An encoder and four plugs at the back of a servo motor need a lid that fitters can take off on the machine. Measured rearward from the joint face:
- The neighbour is 170 mm square with its corners notched 23 mm, and the lid should lie flush with it.
- Its bore is 162 H7, 8.5 deep, with a tapered mouth.
- It has four M6 threads, 13.5 deep, at radius 90, at 55° from horizontal and every 90°, counted anticlockwise from the right as seen from the rear.
- Four counterbores, 11 mm wide, for the neighbour's own screws open in the same face at radius 90, at 35° and every 90°, counted likewise.
- Encoder and wire loops reach 7 mm past the joint.
- Dust and splashing water must stay out; the inside runs near 100 °C.
- The lid must come off without prying, although its seal grips.
- It may stand out 45 mm at most, screw heads included.
- Yearly need: 400.

The brief asks for a shallow, sealed lid that comes off cleanly. It is turned hollow from 6061-T6 bar, then milled to the neighbour's outline.

The lid is 15 mm high with a 5 mm end wall. Its inner face is therefore 10 mm past the joint and clears the wire loops by 3 mm. A spigot 8 mm long enters the bore and carries a 2 mm O-ring, squeezed 20%. The four screws lie outside that ring, so they need no seals. Their heads sink into 6.5 mm counterbores and nothing stands out.

For removal, two further M6 threads go right through the lid. The cover's own screws, turned into them, press on the neighbour's face and push the lid off. The rear edge is rounded to 2 mm.

The model, in FreeCAD:

```python
"""Rear cover."""

import FreeCAD as App
import Part
from FreeCAD import Vector
from math import cos, radians, sin

CLEAR = {3: 3.4, 4: 4.5, 5: 5.5, 6: 6.6}
COUNTERBORE = {4: 8, 5: 10, 6: 11}
LEAD_IN = 0.5
BODY_W, FLUTE, FLUTE_R, LOBE_R = 170, 23, 13, 9
COVER_Z = 291
REAR_Z = 306
COVER_L = REAR_Z - COVER_Z
REGISTER_D = 162
SPIGOT_D, SPIGOT_L, SPIGOT_BORE = REGISTER_D - 0.06, 8, 148
GLAND_D, GLAND_W, GLAND_AT = 158.8, 2.8, 4  # O-ring groove in the spigot
REAR_SCREW_R = 90
COVER_SCREW_ANGLE = 55
SCREW_GRIP = 8.5
COVER_T, COVER_EDGE_R = 5, 2
JACK_R, JACK_ANGLE = 88, 27  # two M6 threads, in which the cover's own screws push it off


def polar(radius, angle):
    return (radius * cos(radians(angle)), radius * sin(radians(angle)))


def spun(x, y, angle):
    return (x * cos(radians(angle)) - y * sin(radians(angle)), x * sin(radians(angle)) + y * cos(radians(angle)))


def bolt_circle(radius, count, first):
    return [polar(radius, first + k * 360 / count) for k in range(count)]


def chamfered(corners):
    """Turned corners (diameter, z); one with a third size becomes a chamfer of that size."""
    points = []
    for before, (d, z, *size), after in zip(corners[-1:] + corners, corners, corners[1:] + corners[:1]):
        for other in (before, after) if size else ():
            way = Vector((other[0] - d) / 2, 0, other[1] - z).normalize() * size[0]
            points.append((d + 2 * way.x, z + way.z))
        if not size:
            points.append((d, z))
    return points


def half_section(corners):
    points = [Vector(d / 2, 0, z) for d, z in chamfered(corners)]
    return Part.Face(Part.makePolygon(points + points[:1]))


def rounded_outline(corners):
    """A face through right-angled corners (x, y, radius)."""
    points = [Vector(x, y, 0) for x, y, radius in corners]
    arcs = []
    for i, (x, y, radius) in enumerate(corners):
        corner = points[i]
        to_before = (points[i - 1] - corner).normalize() * radius
        to_after = (points[(i + 1) % len(points)] - corner).normalize() * radius
        centre = corner + to_before + to_after
        middle = centre + (corner - centre).normalize() * radius
        arcs.append((corner + to_before, middle, corner + to_after))
    edges = []
    for arc, following in zip(arcs, arcs[1:] + arcs[:1]):
        edges.append(Part.Arc(*arc).toShape())
        edges.append(Part.LineSegment(arc[2], following[0]).toShape())
    return Part.Face(Part.Wire(edges))


def spigot(face, way):
    """A spigot with its O-ring groove, from the joint face to its tip."""
    near, far = face + way * (GLAND_AT - GLAND_W / 2), face + way * (GLAND_AT + GLAND_W / 2)
    return [(SPIGOT_D, face), (SPIGOT_D, near), (GLAND_D, near), (GLAND_D, far), (SPIGOT_D, far), (SPIGOT_D, face + way * SPIGOT_L, LEAD_IN)]


FLAT, LAND = BODY_W / 2, BODY_W / 2 - FLUTE
BODY_CORNERS = [(*spun(x, y, turn), r) for turn in range(0, 360, 90) for x, y, r in ((FLAT, LAND, LOBE_R), (LAND, LAND, FLUTE_R), (LAND, FLAT, LOBE_R))]
COVER_SCREWS = bolt_circle(REAR_SCREW_R, 4, COVER_SCREW_ANGLE)
JACK_HOLES = bolt_circle(JACK_R, 2, JACK_ANGLE)

cover = rounded_outline(BODY_CORNERS).extrude(Vector(0, 0, COVER_L))
cover = cover.makeFillet(COVER_EDGE_R, [e for e in cover.Edges if e.CenterOfMass.z > COVER_L - 0.01])
section = half_section([*spigot(0, -1), (SPIGOT_BORE, -SPIGOT_L, LEAD_IN), (SPIGOT_BORE, 0)])
cover = cover.fuse(section.revolve(Vector(0, 0, 0), Vector(0, 0, 1), 360)).removeSplitter()
cover = cover.cut(Part.makeCylinder(SPIGOT_BORE / 2, COVER_L - COVER_T))
for x, y in COVER_SCREWS:
    cover = cover.cut(Part.makeCylinder(CLEAR[6] / 2, COVER_L, Vector(x, y, 0)))
    cover = cover.cut(Part.makeCylinder(COUNTERBORE[6] / 2, COVER_L - SCREW_GRIP, Vector(x, y, SCREW_GRIP)))
for x, y in JACK_HOLES:
    cover = cover.cut(Part.makeCylinder(6 / 2, COVER_L, Vector(x, y, 0)))

result = cover.removeSplitter()
Part.show(result)
```
